- Inside an alternator's steel barrel, four of these hold the stator core central and leave a passage for cooling air behind it.
- Barrel: 576 mm bore, 640 mm long. The four places lie along it at 45° to the vertical.
- Core: 536.1 mm diameter, 420 mm long. It is pushed in from the front until its rear face stops 120 mm from the barrel's rear end. It must sit true to the castings at the barrel's ends.
- At each place a 12 mm dowel passes from the barrel into the core, 330 mm from the rear end.
- The windings' ends stand out 90 mm from both faces of the core, up to 490 mm diameter.
- Torque at overload: 2,030 N·m on the core, shared by four dowels.
- 3,200 a year.

The core has to be held firmly, but 20 mm of air space must stay round it. Four bars 50 mm wide block only 4 × 50 × 20 of 34,900 mm², about 11%.

I saw them from S235 flat bar, 50 × 25 mm and 640 mm long. The flat back touches the round barrel along both edges, where it is welded. Welding pulls the frame out of true, so the seats are bored only after it has been welded and stress relieved, all four in one setting with the seats for the castings.

The seat is bored to 536 mm, a 0.1 mm press fit that centres the core and leaves about 19 mm of bar. Behind it stands a shoulder 4 mm high, against which the core stops. In front the bore is 1 mm wider, so the core slides freely until a 6 mm taper leads it in.

Each dowel takes 2,030 / 4 / 0.268 = 1.9 kN. On 12 × 19 mm of bar that is 8 MPa.

The model, in CadQuery:

```python
"""Landing bar, drawn upright at the top of the barrel, before it is turned to its 45°.

X runs forward along the barrel's axis; the barrel's rear end lies at x = -860.
"""

from math import sqrt
import cadquery as cq

ADAPTOR_L = 200
RING_T = 20
BARREL_X = (-860, -ADAPTOR_L - RING_T)
BARREL_R = 294
BARREL_T = 6
LANDING_BAR = (50, 25)
LANDING_SHOULDER = 4
DOWEL = (12, 40)
STACK_X = (-740, -320)
STATOR_D = 536


def landing_bore():
    """A shoulder, the stator's seat and its lead-in."""
    (rear, front), seat = BARREL_X, STATOR_D / 2
    profile = [
        (rear, 0),
        (rear, seat - LANDING_SHOULDER),
        (STACK_X[0], seat - LANDING_SHOULDER),
        (STACK_X[0], seat),
        (STACK_X[1], seat),
        (STACK_X[1] + 6, seat + 0.5),
        (front, seat + 0.5),
        (front, 0),
    ]
    return cq.Workplane("XY").polyline(profile).close().revolve(360, (0, 0, 0), (1, 0, 0))


LANDING_BACK = sqrt((BARREL_R - BARREL_T) ** 2 - (LANDING_BAR[0] / 2) ** 2)

bar = (
    cq.Workplane("YZ", origin=(BARREL_X[0], 0, 0))
    .center(0, LANDING_BACK - LANDING_BAR[1] / 2)
    .rect(*LANDING_BAR)
    .extrude(BARREL_X[1] - BARREL_X[0])
    .cut(landing_bore())
)
dowel_hole = (
    cq.Workplane("XY", origin=(sum(STACK_X) / 2, 0, 0))
    .circle(DOWEL[0] / 2)
    .extrude(BARREL_R)
)

result = bar.cut(dowel_hole)
```
